Please design the tyre for a teaching robot's drive wheel. It must roll at 67 mm diameter, which sets the car's speed, and grip both hard floors and thin carpet.

Its rim is 24 mm wide overall. Two flanges, 51 mm across, have their inner faces 20.8 mm apart, and between them lies a seat 47.4 mm across with a shallow well, which runs from 7.5 mm outboard of the wheel's middle plane to 1.5 mm inboard of it. The tyre is fitted by hand and not glued. From the wheel's middle plane, the edge of the car's base is 15.5 mm inboard. The hook for the gearmotor's strap, level with the axle and 31.5 mm behind it, is 14.2 mm inboard. The wheel may lean or toe toward them by 0.6 mm.

A stalled motor puts 0.14 N·m on the wheel, a pull of 4.2 N at the floor. Somebody leaning on the middle of the car brings the load on the wheel to 29 N. Yearly quantity 20,000.

Grip and stretch both point to natural rubber. The tyre is hollow, with 1.8 mm of wall under a 0.9 mm tread, so it is light and gives a little on the floor.

Without glue, the beads must hold by tension. They are moulded 46.4 mm across and stretch 2% onto the seat; each is 2.2 mm wide and sits against its flange.

The hollow is 61.6 mm across inside those beads, so the tyre is pressed round a loose ring core and stripped off it. A bead then stretches by a third, which this rubber takes.

At about 26 mm wide it leaves 2.5 mm to the base and 1.2 mm to the strap's hook, both more than the 0.6 mm of lean. Six rows of blocks in 30 pitches give edges in both directions, and the crowned tread lets the middle touch first.

CAD program (build123d, mm):

```python
"""Tyre. Axis z, the middle of the tread at z = 0."""

from build123d import *

TYRE_R = 33.5
TYRE_W = 26
TREAD_PITCHES, TREAD_DEPTH, TREAD_CROWN, TREAD_PHASE = 30, 0.9, 0.8, 5
TREAD_ROW, RING_GROOVE = 4.2, 1.3  # four rows of blocks lie between the two rows on the shoulders
CROSS_GROOVE, ZIGZAG = 1.6, 1.2
SHOULDER_END, SHOULDER_STEP = 30.4, 0.6  # the shoulder blocks end in a step on the sidewall
TYRE_WALL, BEAD_W, BEAD_STRETCH = 1.8, 2.2, 0.022  # the beads are drawn as moulded, smaller than their seats
RIM_R, RIM_W, FLANGE_T = 25.5, 24, 1.6
SEAT_R = 23.7


def outline(*corners, plane=Plane.XZ):
    """A closed outline through corners (u, v) or (u, v, radius)."""
    with BuildSketch(plane) as sketch:
        with BuildLine():
            Polyline(*[c[:2] for c in corners], close=True)
        make_face()
        for c in corners:
            if len(c) == 3:
                fillet(sketch.vertices().sort_by_distance((c[0], c[1], 0))[0], c[2])
    return sketch.sketch


def tread_radius(z):
    """The tread is crowned."""
    return TYRE_R - TREAD_CROWN * (z / (2 * TREAD_ROW)) ** 2


def mirrored(half):
    """Corners on one side of the u axis, followed by their mirror image."""
    return [*half, *[(c[0], -c[1], *c[2:]) for c in reversed(half)]]


def ring_groove(z):
    """The corners of the groove that runs round the tread at z."""
    near, far, floor = z - RING_GROOVE / 2, z + RING_GROOVE / 2, tread_radius(z) - TREAD_DEPTH + 0.15
    return [(tread_radius(near), near), (floor, near + 0.15), (floor, far - 0.15), (tread_radius(far), far)]


def tyre_section():
    """The tyre's wall with its ring grooves: two beads, two sidewalls and the tread."""
    w, heel, crown_in = TYRE_W / 2, RIM_W / 2 - FLANGE_T, TYRE_R - TREAD_DEPTH - TYRE_WALL
    bead, tread = SEAT_R * (1 - BEAD_STRETCH), [*ring_groove(0)[2:], *ring_groove(TREAD_ROW), *ring_groove(2 * TREAD_ROW)]
    return outline(*mirrored([*tread, (TYRE_R - 1.5, w - 0.8, 2), (SHOULDER_END, w - 0.1), (SHOULDER_END - 0.3, w - 0.1 - SHOULDER_STEP),
                              (RIM_R + 2.8, w + 0.2, 3), (RIM_R + 0.15, w - 1.1), (RIM_R + 0.15, heel), (bead, heel),
                              (bead, heel - BEAD_W), (RIM_R + 1, heel - BEAD_W, 1), (RIM_R + 2.6, w - TYRE_WALL, 1),
                              (crown_in - TREAD_CROWN - 0.1, w - TYRE_WALL - 1.2, 1), (crown_in, TREAD_ROW)]))


w, floor = TYRE_W / 2, TYRE_R - TREAD_DEPTH
half = [(ZIGZAG, TREAD_ROW), (0, 2 * TREAD_ROW), (0, w + 1)]
path = [*[(-y, -z) for y, z in reversed(half)], *half]
with BuildPart() as cross_groove:
    extrude(outline(*[(y - CROSS_GROOVE / 2, z) for y, z in path], *[(y + CROSS_GROOVE / 2, z) for y, z in reversed(path)],
                    plane=Plane.YZ.offset(TYRE_R - 5)), amount=6, dir=(1, 0, 0))
    revolve(outline(*mirrored([(floor, TREAD_ROW / 2), (floor - TREAD_CROWN + 0.05, 2 * TREAD_ROW), (floor - 1.3, w - 2), (SHOULDER_END - 0.2, w - SHOULDER_STEP),
                               (SHOULDER_END - 1.6, w + 1), (0, w + 1)])), Axis.Z, mode=Mode.SUBTRACT)
with BuildPart() as tyre:
    revolve(tyre_section(), Axis.Z)
    with PolarLocations(0, TREAD_PITCHES, TREAD_PHASE):
        add(cross_groove.part, mode=Mode.SUBTRACT, clean=False)

result = tyre.part
```
